A ring piston of aluminium is clamped against the shoulder of its hollow steel stem, and this nut does the clamping from below. Measured downward from the piston's hub face, the M18 × 1 thread of the stem runs from 1 to 8 mm; the piston's well around it is 36 mm across and 3.7 mm deep, and the cylinder cover comes up to 9.2 mm at the end of each stroke. Air at 6.9 bar pulls on the joint with 1,498 N, two million times a year. It is tightened to 20 N·m with a socket, secured with threadlocker and undone at overhauls; 600 are made yearly.

The nut has 9.2 mm of depth and uses 8. That covers the stem's whole thread and leaves 1.2 mm to the cover at the end of the stroke.

It is turned from free-cutting 11SMnPb30, with the bearing face and the thread cut in one chucking so that the face sits square on the hub. At 28 mm across, it spreads the clamp over the soft aluminium: 20 N·m gives about 5.6 kN, or some 20 MPa under the face.

Four slots in the free face, 4 mm wide, 3 mm deep and 2.6 mm high, take a locknut socket from below, which needs no room beside the nut. The slots leave 2 mm of wall outside the thread. The steel is blackened.

The part in build123d (millimetres):

```python
"""Locknut. Slotted nut that clamps the piston to the stem; z = 0 is its free face."""

from build123d import *

LEAD = 0.5  # lead-in chamfer
NUT_THREAD_D = 18
NUT_D, NUT_H = 28, 8
NUT_SLOTS, NUT_SLOT_W, NUT_SLOT_DEPTH, NUT_SLOT_H, NUT_SLOT_CORNER = 4, 4, 3, 2.6, 1.7  # for a locknut socket

rim, thread = NUT_D / 2, NUT_THREAD_D / 2
with BuildPart() as nut:
    with BuildSketch(Plane.XZ):
        Polygon((thread, 0), (rim - LEAD, 0), (rim, LEAD), (rim, NUT_H - LEAD), (rim - LEAD, NUT_H), (thread, NUT_H), align=None)
    revolve(axis=Axis.Z)
    # Spanner slots
    with BuildSketch():
        with PolarLocations(rim, NUT_SLOTS):
            RectangleRounded(2 * NUT_SLOT_DEPTH, NUT_SLOT_W, NUT_SLOT_CORNER)
    extrude(amount=NUT_SLOT_H, mode=Mode.SUBTRACT)

result = nut.part
```
